When a prosthetic digit is fully curled, this small piece must lift its locking lever and keep it lifted until the digit is straight again. It rocks on a 1.5 mm pin in the moving segment. From the knuckle's centre, X toward the tip and Z to the back, that pin is at (19.8, -3.8), in a pocket 8.3 mm wide with its floor at Z -5.4. The lever's two cams lie more than 3.1 mm from the middle; they slope down from (17.2, 6.45) to a crest near (18.3, 5.65). The fixed track has two grooves, 3.1 to 4.2 mm from the middle, with floors at radius 15.45. Seen from the segment, one end comes to -9.3 degrees at full curl, the other to -8.1 when straight. The middle above the pin must stay free for a link. A spring of about 0.7 N holds the lever down, and a 2 mm coil spring pushes up at (22.6, -3.7). Digits get washed. We need 600 a year.

Cams and grooves lie at the sides, so it is a yoke: two arms 0.8 mm thick, joined by a hub across the pin. Each arm has a tail in a track groove and a head under a cam.

At full curl the groove's end pushes the tail up, and the head, nearly 10 mm from the pin, swings forward past the crest. There the cam falls away again and keeps it. When the digit straightens, the other end of the groove pushes the tail back.

A foot on the hub meets the pocket's floor and limits the swing to 15 degrees. A toe, 2.4 mm wide, rests on the coil spring, which keeps the idle prop back.

The forces are small, but thin tails strike groove ends at every reset. Stainless 420, milled and hardened to 50 HRC, resists that wear, and it is passivated against washing. The pin hole is 1.55 mm, for free rocking.

The model, in build123d:

```python
"""Prop. A yoke: its tails run in the track's channels, its heads lift the lever, its foot limits the swing, its toe rests on a spring."""

import math
from types import SimpleNamespace
from build123d import *

PIN_D = 1.5
PIN_PLAY = 0.05
HOOD_Y = 4.5
LEVER_GAP = 0.1
POCKET_STEPS = ((HOOD_Y + LEVER_GAP, 5.2, 2.05), (4.15, -5.4, 1.55))
POCKET_Y, POCKET_FLOOR = POCKET_STEPS[1][:2]
PROP_PIN = (19.8, -3.8)
PROP_HUB = 1.3
PROP_Y = (3.25, 4.05)
PROP_RANGE = 15
PROP_TAIL, PROP_TAIL_R, PROP_HEAD, PROP_HEAD_R = (16.15, -10.4), 0.45, (17.0, 5.55), 0.7
PROP_SPRING = SimpleNamespace(outer=2.0, wire=0.15, coils=4, fitted=2.6, free=3.15, seat=2.2)  # keeps an idle prop back
TOE, TOE_Y = (22.6, -3.7), 1.2  # where that spring pushes


def sin(degrees):
    return math.sin(math.radians(degrees))


def cos(degrees):
    return math.cos(math.radians(degrees))


def polar(radius, angle):
    return radius * cos(angle), radius * sin(angle)


def flexed(point, angle):
    """A point of the side view, turned toward the palm."""
    return point[0] * cos(angle) + point[1] * sin(angle), point[1] * cos(angle) - point[0] * sin(angle)


def plus(a, b):
    return a[0] + b[0], a[1] + b[1]


def at(point, y=0.0):
    """The place of a point of the side view."""
    return Pos(point[0], y, point[1])


def lanes(y0, y1):
    """Sketch planes of a pair of features that lie from y0 to y1 on each side."""
    return Plane.XZ.offset(y0), Plane.XZ.offset(-y1)


def outline(*points):
    """Adds a polygon to the open sketch, whichever way its points run."""
    area = sum(a[0] * b[1] - a[1] * b[0] for a, b in zip(points, points[1:] + points[:1]))
    return Polygon(*(points if area > 0 else points[::-1]), align=None)


def taper(a, ra, b, rb):
    """Adds two circles and the tangents between them to the open sketch."""
    heading = math.degrees(math.atan2(b[1] - a[1], b[0] - a[0]))
    lean = math.degrees(math.acos((ra - rb) / math.dist(a, b)))
    for centre, radius in ((a, ra), (b, rb)):
        with Locations(centre):
            Circle(radius)
    outline(plus(a, polar(ra, heading + lean)), plus(a, polar(ra, heading - lean)), plus(b, polar(rb, heading - lean)), plus(b, polar(rb, heading + lean)))


def cross_hole(point, diameter):
    with Locations(at(point)):
        Cylinder(diameter / 2, 30, rotation=(90, 0, 0), mode=Mode.SUBTRACT)


foot = POCKET_FLOOR - PROP_PIN[1] + 0.02
with BuildPart() as yoke:
    with BuildSketch(*lanes(*PROP_Y)):
        taper(PROP_PIN, PROP_HUB, PROP_HEAD, PROP_HEAD_R)
        taper(PROP_PIN, PROP_HUB - 0.4, polar(*PROP_TAIL), PROP_TAIL_R)
    extrude(amount=PROP_Y[1] - PROP_Y[0])
    with BuildSketch(Plane.XZ):
        with Locations(PROP_PIN):
            Circle(PROP_HUB)
            outline((-1.0, 0.5), (-2.0, foot + 0.5), (-2.0, foot), (-0.2, foot), flexed((0.85, foot), -PROP_RANGE), (PROP_HUB, 0))
    extrude(amount=PROP_Y[1], both=True)
    with Locations((PROP_PIN[0], 0, TOE[1])):
        Box(TOE[0] + PROP_SPRING.seat / 2 - PROP_PIN[0], 2 * TOE_Y, 0.8, align=(Align.MIN, Align.CENTER, Align.MIN))
    cross_hole(PROP_PIN, PIN_D + PIN_PLAY)

result = yoke.part
```
